- Carries a kerosene heater on two wheels and gives it a fixed front foot.
- Datum: x from the front edge of the heater's shell (the tank's flange starts 12 mm ahead of it), y from its centre plane, z from the ground.
- Seat: the underside of the tank's flange at z = 285, with 7 mm holes at x = 350, 643 and 848, y = ±275.
- The tank hangs between y = ±247, down to z = 196.
- Axle: a 15.9 mm bar across the heater at x = 990, z = 175. Spacers on it end at y = ±277, where they meet this part.
- Wheels: 350 mm across, inner faces at y = ±320.
- The centre of mass is always ahead of the axle, so the front must rest on the ground, well forward.
- Load: 709 N upward at each side of the axle, three times that off a kerb.
- Mud, water and stones.
- Yearly need: 1,500.

Foot, side rails and axle legs can all be one bent tube, with no welds to crack: 25.4 x 2 mm S355, zinc-plated, with 50 mm bends throughout.

At the front it slopes down to a crossbar on the ground at x = 95. At the rear I keep the rail against the flange as long as I can. It leaves at x = 906, so the lever to the axle is only 84 mm. Off a kerb that gives 2,127 × 84 / 798 mm³ = 224 MPa, against a yield of 355.

A round tube end makes a poor bearing for an axle. Both ends are pressed flat for 44 mm, to 4 mm thick and 38.8 mm wide, and pierced 16.2 mm for the bar. The hole is 22 mm from the end and has 11.3 mm of metal on each side. A 30 mm transition from round to flat spreads the pressing. The flats' outer faces come to y = ±277, where the spacers stop.

The tube's ends are shut, so without drains the plating liquid and rain that get in at the bolt holes would stay in the crossbar and the legs, and rust them from inside, where there is hardly any zinc. Three 6 mm holes, made before plating, let them out. One is low in the crossbar's rear side, at mid-length. Its edge is 0.8 mm clear of the ground, and it leaves at most 0.5 mm of liquid standing, less once the front is lifted. The others are in the inner side of each leg, at the lower front corner of the transition. Their centres are 4 mm short of the hollow's end, which is only a slit and would hardly drain. The lever to the axle is 13 mm there, against 84 at the flange, so the legs can spare the metal.

CAD program (FreeCAD, mm):

```python
"""Wheel frame."""

from math import atan2, cos, degrees, pi, sin, tan
import FreeCAD as App
import Part
from FreeCAD import Vector

FLANGE_Z = 286
PAN_T = 1.2
TUBE_D, TUBE_WALL, TUBE_BEND, TUBE_Y = 25.4, 2, 50, 275
FRAME_Z = FLANGE_Z - PAN_T - TUBE_D / 2
BOLT_HOLE = 7
LONG_BOLT_X = (350, 643, 848)
WHEEL_D = 350
AXLE_X = 990
AXLE_HOLE = 16.2
FLAT_L, FLAT_W, FLAT_BLEND, EYE_END = 44, 38.8, 30, 22  # the frame's pressed ends
FRAME_DRAIN = 6
LEG_DRAIN = (13, FLAT_BLEND - 4)  # from the leg's middle line toward its lower front edge, and along the transition
KNEE = Vector(935, 0, FRAME_Z)
LEG = (Vector(AXLE_X, 0, WHEEL_D / 2) - KNEE).normalize()
LEG_END = Vector(AXLE_X, 0, WHEEL_D / 2) + LEG * EYE_END
FRAME = [(LEG_END.x, LEG_END.z), (KNEE.x, FRAME_Z), (274, FRAME_Z), (95, TUBE_D / 2)]
SIDES = (-1, 1)


def bolt_places(xs):
    return [(x, s * TUBE_Y) for s in SIDES for x in xs]


def pipe(points, d, wall, bend):
    points = [Vector(*p) for p in points]
    edges = []
    start = points[0]
    for before, corner, after in zip(points, points[1:], points[2:]):
        u = (before - corner).normalize()
        v = (after - corner).normalize()
        half = u.getAngle(v) / 2
        bend_start = corner + u * (bend / tan(half))
        bend_mid = corner + (u + v).normalize() * (bend / sin(half) - bend)
        bend_end = corner + v * (bend / tan(half))
        edges.append(Part.makeLine(start, bend_start))
        edges.append(Part.Arc(bend_start, bend_mid, bend_end).toShape())
        start = bend_end
    edges.append(Part.makeLine(start, points[-1]))
    path = Part.Wire(edges)
    outer, inner = [
        path.makePipeShell(
            [Part.Wire([Part.makeCircle(r, points[0], points[1] - points[0])])], True, False
        )
        for r in (d / 2, d / 2 - wall)
    ]
    return outer.cut(inner)


def hoop(side):
    """The corners of a U-shaped tube, from its side view."""
    return [(x, -TUBE_Y, z) for x, z in side] + [(x, TUBE_Y, z) for x, z in side[::-1]]


def bolted_hoop(side, z, xs):
    reach = TUBE_D / 2 + 1
    bolts = [
        Part.makeCylinder(BOLT_HOLE / 2, 2 * reach, Vector(x, y, z - reach))
        for x, y in bolt_places(xs)
    ]
    return pipe(hoop(side), TUBE_D, TUBE_WALL, TUBE_BEND).cut(Part.makeCompound(bolts))


def slot_edges(width, height):
    """A slot's outline at FLAT_BLEND, counterclockwise from its upper right corner."""
    r = height / 2
    half = width / 2 - r
    z = FLAT_BLEND
    a, b = Vector(half, r, z), Vector(-half, r, z)
    c, d = Vector(-half, -r, z), Vector(half, -r, z)
    return [
        Part.makeLine(a, b),
        Part.Arc(b, Vector(-half - r, 0, z), c).toShape(),
        Part.makeLine(c, d),
        Part.Arc(d, Vector(half + r, 0, z), a).toShape(),
    ]


def blend(radius, width, height):
    """A loft from a circle to a slot, FLAT_BLEND above it."""
    half = (width - height) / 2
    turn = atan2(height / 2, half)
    # the slot's first corner runs to the circle's start, the others straight outward
    angles = [0, pi - turn, pi + turn, 2 * pi - turn, 2 * pi]
    circle = []
    for a, b in zip(angles, angles[1:]):
        start, middle, end = [
            Vector(radius * cos(t), radius * sin(t), 0) for t in (a, (a + b) / 2, b)
        ]
        circle.append(Part.Arc(start, middle, end).toShape())
    slot = slot_edges(width, height)
    faces = [Part.makeRuledSurface(low, high) for low, high in zip(circle, slot)]
    faces += [Part.Face(Part.Wire(circle)), Part.Face(Part.Wire(slot))]
    return Part.Solid(Part.Shell(faces))


round_end = LEG_END - LEG * (FLAT_L + FLAT_BLEND)

# a tube end pressed shut, with the axle's hole
flat = Part.Face(Part.Wire(slot_edges(FLAT_W, 2 * TUBE_WALL))).extrude(Vector(0, 0, FLAT_L))
axle = Part.makeCylinder(
    AXLE_HOLE / 2,
    2 * TUBE_D,
    Vector(0, -TUBE_D, FLAT_BLEND + FLAT_L - EYE_END),
    Vector(0, 1, 0),
)
eye = (
    blend(TUBE_D / 2, FLAT_W, 2 * TUBE_WALL)
    .cut(blend(TUBE_D / 2 - TUBE_WALL, FLAT_W - 2 * TUBE_WALL, 0.1))
    .fuse(flat)
    .cut(axle)
)

part = bolted_hoop([(round_end.x, round_end.z), *FRAME[1:]], FRAME_Z, LONG_BOLT_X)

# a drain low in the crossbar's rear side, clear of the ground
foot_drain = Part.makeCylinder(
    FRAME_DRAIN / 2, TUBE_D, Vector(FRAME[-1][0], 0, FRAME[-1][1]), Vector(2, 0, -3)
)
part = part.cut(foot_drain)
for s in SIDES:
    place = App.Placement(
        round_end + Vector(0, s * TUBE_Y, 0),
        App.Rotation(Vector(0, 1, 0), degrees(atan2(LEG.x, LEG.z))),
    )
    leg_drain = Part.makeCylinder(  # through the inner wall only
        FRAME_DRAIN / 2, TUBE_D, Vector(LEG_DRAIN[0], 0, LEG_DRAIN[1]), Vector(0, -s, 0)
    )
    end = eye.cut(leg_drain)
    end.Placement = place
    part = part.fuse(end)

result = part
Part.show(result)
```
